A crawler carries two sealed LED spotlights above its camera head; this is the body of one. Lengths run forward from the mounting ear's front face.

- Ear: 6 mm thick, threaded M14 × 1, part of the head's aluminium lid, which has some 2,400 mm² of free skin for each light. The lights' axes are 32 mm apart.
- Cable gland: M8 × 1, 7 mm long, enters from behind. Its wires must reach 40 mm out of the front for plugging, then stow inside.
- LED module: disc of 16 mm with M2 screws 6.4 mm either side of centre; driver behind it 8.8 mm across, 10 long. It gives off 1.8 W and may warm by 25 °C in still air.
- Front: glass 22 × 3 mm on a 17 × 1.5 O-ring, held by a cap threaded M24 × 1. Inside, a reflector 16.9 mm across stands on the LED disc and ends 0.2 mm short of the glass.
- The head's top edge, 63 mm forward and 9.7 below the axis, must stay out of the beam. Behind it, the head's rounded corner comes within 10.8 mm of the axis.
- 0.3 MPa; 120 a year.

Heat sets the size. A 21 mm barrel, 72.5 mm long, has 4,780 mm² of skin; at 12 W/m²K, nearly half of it radiation, and 25 °C that sheds 1.4 W. The other 0.4 W goes through the shoulder into the lid, where it takes 1,300 of the 2,400 mm². The length also puts the glass 9.5 mm ahead of the head's edge. The barrel clears the head's corner by 0.3 mm, so it can't grow thicker there.

It is turned from 6061, which spreads the heat, and anodised, threads included. The LED disc screws onto a flat shoulder 12.5 mm behind the mouth. From there a 9 mm bore runs back; it takes the driver and, in the 44 mm behind it, the coiled wires, and leaves 6 mm of wall to carry heat back.

The tail has the M14 thread outside and the gland's M8 inside, so the cable passes through the mounting and needs no port of its own. The barrel's shoulder seats on the ear.

At the front the wall thickens to the M24 thread. A rebate 20.8 mm across and 1.15 deep squeezes the O-ring when the glass meets the rim. Water pushes the ring inward, where the barrel has no wall; the reflector's rim holds it, so the light must not go under water without its reflector.

CAD program (build123d, mm):

```python
"""Spot barrel."""

import math
from build123d import *

CUT = Mode.SUBTRACT
DOWN = (Align.CENTER, Align.CENTER, Align.MAX)
PITCH = {2: 0.4, 2.5: 0.45, 3: 0.5, 4: 0.7, 5: 0.8}
LEAD_IN = 0.3
GROOVE_DEPTH = 1.15
PORT_D, PORT_PITCH, PORT_L = 8, 1, 7  # the cable gland's M8 x 1 thread
LID_EAR_T = 6
BARREL_D = 21
BARREL_L = 72.5
TAIL_D = 14
BEZEL_THREAD_D = 24
BEZEL_THREAD_Z = (65, 70.5)
BARREL_NOSE_D = 22.5
BARREL_BORE, BARREL_FLOOR, REBATE_D = 17, 60, 20.8  # the LED module's heat goes into this floor
SLACK_BORE, SLACK_FLOOR = 9, 6  # room for its driver and the slack of its wires
EMITTER_THREAD = 4.8
EMITTER_SCREWS = [(0, s * 6.4) for s in (1, -1)]
TAIL_RELIEF = 1.5
TAIL_RELIEF_D = 12.5


def blind(d, depth, lead_in=0):
    Cylinder(d / 2, depth, align=DOWN, mode=CUT)
    if lead_in:
        Cone(d / 2, d / 2 + lead_in, lead_in, align=DOWN, mode=CUT)


def tapped(d, depth):
    """A blind thread, drilled two pitches deeper."""
    blind(d, depth)
    blind(d - PITCH[d], depth + 2 * PITCH[d])


def section(*points):
    """Half the section of a round piece, from (diameter, z) corners."""
    with BuildSketch(Plane.XZ) as s:
        with BuildLine():
            Polyline(*[(d / 2, z) for d, z in points], close=True)
        make_face()
    return s.sketch


def land(d, z0, z1, start=0, end=0):
    """The corners of one diameter from z0 to z1, with a chamfer at either end (negative in a bore)."""
    way = math.copysign(1, z1 - z0)
    first = [(d - 2 * start, z0), (d, z0 + way * abs(start))] if start else [(d, z0)]
    return first + ([(d, z1 - way * abs(end)), (d - 2 * end, z1)] if end else [(d, z1)])


rebate, port = BARREL_L - GROOVE_DEPTH, PORT_L + 2 - LID_EAR_T
with BuildPart() as p:
    revolve(section(*land(TAIL_D, -LID_EAR_T, -TAIL_RELIEF, 0.6), *land(TAIL_RELIEF_D, -TAIL_RELIEF, 0), *land(BARREL_D, 0, BEZEL_THREAD_Z[0] - 1.5, LEAD_IN),
                    *land(BEZEL_THREAD_D, *BEZEL_THREAD_Z, 0, (BEZEL_THREAD_D - BARREL_NOSE_D) / 2), (BARREL_NOSE_D, BARREL_L),
                    *land(REBATE_D, BARREL_L, rebate), *land(BARREL_BORE, rebate, BARREL_FLOOR),
                    *land(SLACK_BORE, BARREL_FLOOR, SLACK_FLOOR), *land(PORT_D - PORT_PITCH, SLACK_FLOOR, port), *land(PORT_D, port, -LID_EAR_T)), Axis.Z)
    with Locations(*[(*at, BARREL_FLOOR) for at in EMITTER_SCREWS]):
        tapped(2, EMITTER_THREAD)

result = p.part
```
